Design the sheet that forms the teeth of a servo motor's stator, stacked 52.5 mm high, around a rotor of 29.2 mm that turns at up to 6,000 rpm with a 400 Hz field. Twelve finished coils must slide on from outside, each with a 4.8 mm wide window lined with 0.125 mm film and its first turns 16.1 mm from the axis; a yoke ring is then shrunk over the teeth, with twelve seats 4.44 mm wide on a 50.76 mm circle. At 150 sheets a motor that is 4.5 million a year.

At 400 Hz I want thin sheet, so it is 0.35 mm M270-35A, stamped. The coils come from outside, so each tooth is a straight bar 4.4 mm wide with no head at its outer end. Film and play fit between it and the coil. The tips lie on a 50.8 mm circle, 0.04 mm larger than the ring's seats, and their corners are cut by 0.2 mm to stay clear of the corners of those seats, which a punch leaves slightly round.

The bore is 30 mm, for a 0.4 mm gap to the rotor. Since no wire has to enter from inside, the slots can stay closed there. Bridges 0.4 mm thick and 2.4 mm wide join the shoes, so the star is one piece and a single punch makes the bore round. A bridge saturated at 2 T passes 0.8 T mm, against 6.6 T mm in a tooth at 1.5 T. With two bridges to a tooth, a leak of up to a quarter is the price. The shoes are about 1 mm thick at the tooth and end 15.9 mm from the axis, just inside the coil.

The part in FreeCAD (millimetres):

```python
"""Stator lamination."""

import math

import FreeCAD as App
import Part
from FreeCAD import Vector

TEETH = 12
SHEET_T = 0.35
STATOR_BORE = 30
TOOTH_W = 4.4
SHOE_AT = 15.9
BRIDGE_T = 0.4
BRIDGE_W = 2.4
SLOT_R = 0.2
STAR_D = 50.8
HALF_PITCH = 180 / TEETH

Z = Vector(0, 0, 1)


def polar(radius, degrees):
    a = math.radians(degrees)
    return Vector(radius * math.cos(a), radius * math.sin(a), 0)


def polar_copies(shape, start=0):
    return [shape.rotated(Vector(), Z, start + 2 * HALF_PITCH * i) for i in range(TEETH)]


def tooth():
    """One straight tooth along +x, its tip round and its corners chamfered."""
    r = STAR_D / 2
    w = TOOTH_W / 2
    root = STATOR_BORE / 2 - 1
    side = math.sqrt(r**2 - w**2) - SLOT_R
    tip = polar(r, math.degrees(math.asin(w / r) - SLOT_R / r))
    tip_low = Vector(tip.x, -tip.y, 0)
    flanks = Part.makePolygon([
        tip,
        Vector(side, w, 0),
        Vector(root, w, 0),
        Vector(root, -w, 0),
        Vector(side, -w, 0),
        tip_low,
    ])
    arc = Part.Arc(tip_low, Vector(r, 0, 0), tip).toShape()
    return Part.Face(Part.Wire(flanks.Edges + [arc])).extrude(Z * SHEET_T)


def stator_star():
    """Twelve straight teeth, their shoes joined by thin bridges."""
    corner_r = SHOE_AT / math.cos(math.radians(HALF_PITCH))
    corners = [polar(corner_r, HALF_PITCH * (2 * i + 1)) for i in range(TEETH)]
    star = Part.Face(Part.makePolygon(corners + corners[:1])).extrude(Z * SHEET_T)

    slot = Part.makeBox(2, BRIDGE_W, SHEET_T, Vector(STATOR_BORE / 2 + BRIDGE_T, -BRIDGE_W / 2, 0))
    slot = slot.makeFillet(SLOT_R, [e for e in slot.Edges if abs(e.Length - SHEET_T) < 1e-6])
    star = star.cut(polar_copies(slot, HALF_PITCH))

    star = star.multiFuse(polar_copies(tooth()))
    star = star.cut(Part.makeCylinder(STATOR_BORE / 2, SHEET_T))
    return star.removeSplitter()


result = stator_star()
Part.show(result)
```
